Needed: the lower front cover of a robot's base in a cleanroom, 120 a year. Technicians take it off to reach the lift.

Heights are from the base's underside; x is from its centre line.

- It lies on two posts with M4 threads at x ±170, at heights 52, 271 and 482.
- Below, the floor plate's top is at 12, and its rim stands 1.5 mm in front of the posts.
- Above, the next cover starts at 606.
- At the sides, the side covers' inner faces are at x ±180.
- The base is kept under slight suction, so joints must be narrow but needn't be airtight.
- It is wiped with alcohol, and its face shows.

A flat sheet does this job, since the posts already hold it along both edges. I take 1.5 mm brushed 304: it ends flush with the floor plate's rim, stands up to wiping without paint that could chip, and weighs about 2.5 kg, which one person can hold while driving screws.

The outline is 359 x 593.5 mm. It stands on the floor plate and leaves 0.5 mm to the side covers and to the cover above, enough for cutting tolerance and little enough for the suction.

Six 4.5 mm holes take M4 button heads. Everything is laser-cut in one pass with no bends; the edges are then brushed by hand and the sheet is passivated.

CAD program (CadQuery, mm):

```python
"""Front cover, lying on its back: y is the height from the base's underside, z points out of the base's front."""

import cadquery as cq

FRAME_X = 180
FLOOR_T = 12
COVER_T, COVER_SEAM, COVER_GAP = 1.5, 606, 0.5
COVER_ROWS = [52, 271, 482, 623, 796]
COVER_INSET = 10
CLEARANCE = {3: 3.4, 4: 4.5, 5: 5.5, 6: 6.6, 8: 9, 12: 13.5}


def both_sides(points):
    """The points and their mirror images about x = 0."""
    return [(side * x, y) for side in (1, -1) for x, y in points if x or side > 0]


LOW_COVER = (FLOOR_T, COVER_SEAM - COVER_GAP)
FRONT_HALF = FRAME_X - COVER_GAP


def front_points(span):
    return both_sides([(FRAME_X - COVER_INSET, z) for z in COVER_ROWS if span[0] < z < span[1]])


points = front_points(LOW_COVER)

result = (
    cq.Workplane("XY", origin=(0, LOW_COVER[0], 0))
    .box(2 * FRONT_HALF, LOW_COVER[1] - LOW_COVER[0], COVER_T, centered=(True, False, False))
    .faces(">Z")
    .workplane(origin=(0, 0, COVER_T))
    .pushPoints(points)
    .hole(CLEARANCE[4])
)
```
